This plate closes the underside of a racing quadcopter's body and clamps the arm roots above it with six M3 countersunk screws, 6 mm across the head, at (±10.25, ±26) and (0, ±26) mm from its centre, y running lengthwise; each pulls with about 1.7 kN, and the battery lies against the heads on a soft pad, so they may stand 0.3 mm proud at most. A 20 mm wide battery strap crosses its upper face at y = 0, wraps round both side edges and pulls down with 33 N, while four tabs, 2 mm thick, 2.5 mm long and 2 mm high, enter from above at (±10.25, ±17.7) and must let go by hand. A 3.5 mm driver has to pass at (±10, ±10), and 2,000 plates are needed a year.

The screws and the strap load the plate in different directions, so it is quasi-isotropic carbon, 2 mm thick. A 90 degree countersink down to a 3.4 mm hole is 1.3 mm deep and leaves 0.7 mm under each head, whose rim then stands 0.2 mm proud.

The strap bends the plate between the end screws. Across the 9 mm centre hole, 19.6 mm of width remains, so the stress is about 33 x 52/4/(19.6 x 2²/6) = 33 MPa, which is low for this laminate. The outline narrows to 28.6 mm at the strap and widens to a 6.3 mm radius round each corner screw. Both edges are chamfered 0.5 mm to spare the strap.

The tab slots are 2.1 x 2.6 mm, 0.1 mm loose each way, with relieved corners for the square tabs and lead-ins on the upper face. Four 4 mm holes pass the driver. The plate is routed from both faces, and its left-right symmetry keeps the coordinates unchanged when it is turned.

CAD program (build123d, mm):

```python
"""Bottom plate. Clamps the arm roots from below; the battery lies against it, and its strap runs round both chamfers."""

import math
from build123d import *

PLATE_T = 2
EDGE_CHAMFER = 0.5
LEAD_IN = 0.3  # on the tab slots
POST_X, POST_Y = 10.25, 26  # arm screws and standoffs; the centre screws lie between them
STACK_PITCH = 20  # standard 20 x 20 board pattern, M3
M3_CLEAR = 3.4
HEAD_D = 6
KEY_WAY_D = 4  # for a straight driver, through bottom plate and stiffener to each stack screw
WEB_X = POST_X
END_TAB_Y = 17.7
END_TAB_L = 2.5
END_TABS = [(-END_TAB_Y, END_TAB_L), (END_TAB_Y, END_TAB_L)]
LOWER_TABS = END_TABS
TAB_T = 2
LOWER_TAB_PLAY = 0.1  # across and along: the bottom plate slides on its tabs, and settles on thick or thin arms
RELIEF_R = 0.5  # the slots' corners are relieved for square tabs
END_Y = 30.7  # between its ears the plate ends here, flush with the arms
WAIST_HALF, EAR_R = 14.3, 6.3
WAIST_BLEND_R, END_BLEND_R = 25, 6
TAIL_R, TAIL_BLEND_R = 11.4, 20
CENTRE_HOLE_D = 9
VENT_CORNERS = [(0, 15.2, 0.8), (4, 21, 0.8), (-4, 21, 0.8)]  # x, y, radius
CORNERS = [(1, -1), (1, 1), (-1, 1), (-1, -1)]  # front right, rear right, rear left, front left
POSTS = [(i * POST_X, j * POST_Y) for i, j in CORNERS]
CENTRES = [(0, -POST_Y), (0, POST_Y)]
STACK = [(i * STACK_PITCH / 2, j * STACK_PITCH / 2) for i, j in CORNERS]
LOWER_SLOTS = [(y, (TAB_T + LOWER_TAB_PLAY, length + LOWER_TAB_PLAY)) for y, length in LOWER_TABS]
RELIEF_INSET = RELIEF_R / math.sqrt(2)  # a relief reaches just into its corner
OVER = Rot(180, 0, 0)


def slot_places(row):
    """The places of a row of slots for each stiffener, by the slots' width and length."""
    return {size: [(side * WEB_X, y) for side in (-1, 1) for y, same in row if same == size] for _, size in row}


def corners_at(sketch, *points):
    """The corners of a sketch that lie nearest to the points."""
    return [sketch.vertices().sort_by_distance((x, y, 0))[0] for x, y in points]


def rounded(corners):
    """A polygon whose corners (x, y, radius) each have their own radius."""
    with BuildSketch() as shape:
        Polygon([(x, y) for x, y, radius in corners], align=None)
        for x, y, radius in corners:
            fillet(corners_at(shape, (x, y)), radius)
    return shape.sketch


def tab_slot(width, length):
    """A slot for a square tab, with relieved corners."""
    with BuildSketch() as slot:
        Rectangle(width, length)
        with GridLocations(width - 2 * RELIEF_INSET, length - 2 * RELIEF_INSET, 2, 2):
            Circle(RELIEF_R)
    return slot.sketch


def flare(width, length, radius, lead):
    """The lead-in to a rounded opening in the face z = 0: it closes upward at 45 degrees."""
    with BuildPart() as mouth:
        with BuildSketch(Plane.XY.offset(-lead)):
            RectangleRounded(width + 2 * lead, length + 2 * lead, radius + lead)
        extrude(amount=2 * lead)
        chamfer(mouth.edges().group_by(Axis.Z)[-1], lead)
    return mouth.part


def body_outline(tail):
    """The plate's outline: a waist, an ear at each arm screw, and a tail if asked for."""
    ends = (-1,) if tail else (-1, 1)
    with BuildSketch() as plate:
        Rectangle(2 * WAIST_HALF, 2 * POST_Y)
        Rectangle(2 * POST_X, 2 * END_Y)
        with Locations(POSTS):
            Circle(EAR_R)
        fillet(corners_at(plate, *[(i * WAIST_HALF, j * (POST_Y - EAR_R)) for i, j in CORNERS]), WAIST_BLEND_R)
        fillet(corners_at(plate, *[(i * (POST_X - EAR_R), j * END_Y) for i in (-1, 1) for j in ends]), END_BLEND_R)
        if tail:
            with Locations((0, POST_Y)):
                Circle(TAIL_R)
            fillet(corners_at(plate, *[(i * POST_X, POST_Y + EAR_R) for i in (-1, 1)]), TAIL_BLEND_R)
    return plate.sketch


def body_windows():
    """The plate's round opening and its two vents."""
    with BuildSketch() as windows:
        Circle(CENTRE_HOLE_D / 2)
        with PolarLocations(0, 2):
            add(rounded(VENT_CORNERS))
    return windows.sketch


def tab_slots(row):
    """The slots for the stiffeners' tabs, cut upward from the face that they enter, with their lead-ins."""
    with BuildPart() as slots:
        for (width, length), places in slot_places(row).items():
            with BuildSketch():
                with Locations(places):
                    add(tab_slot(width, length))
            extrude(amount=PLATE_T)
            with Locations(places):
                add(flare(width, length, LEAD_IN, LEAD_IN))
    return slots.part


with BuildPart() as plate:
    with BuildSketch():
        add(body_outline(tail=False))  # both ends alike
    extrude(amount=PLATE_T)
    underside, *_, top = plate.edges().group_by(Axis.Z)
    chamfer(underside + top, EDGE_CHAMFER)
    with BuildSketch():  # round opening and vents
        add(body_windows())
    extrude(amount=PLATE_T, mode=Mode.SUBTRACT)
    with Locations(Pos(0, 0, PLATE_T) * OVER):
        add(tab_slots(LOWER_SLOTS), mode=Mode.SUBTRACT)
    with Locations(STACK):
        Hole(KEY_WAY_D / 2)
    with Locations([Pos(at) * OVER for at in POSTS + CENTRES]):  # heads sunk under the battery's grip pad
        CounterSinkHole(M3_CLEAR / 2, HEAD_D / 2, counter_sink_angle=90)

result = plate.part
```
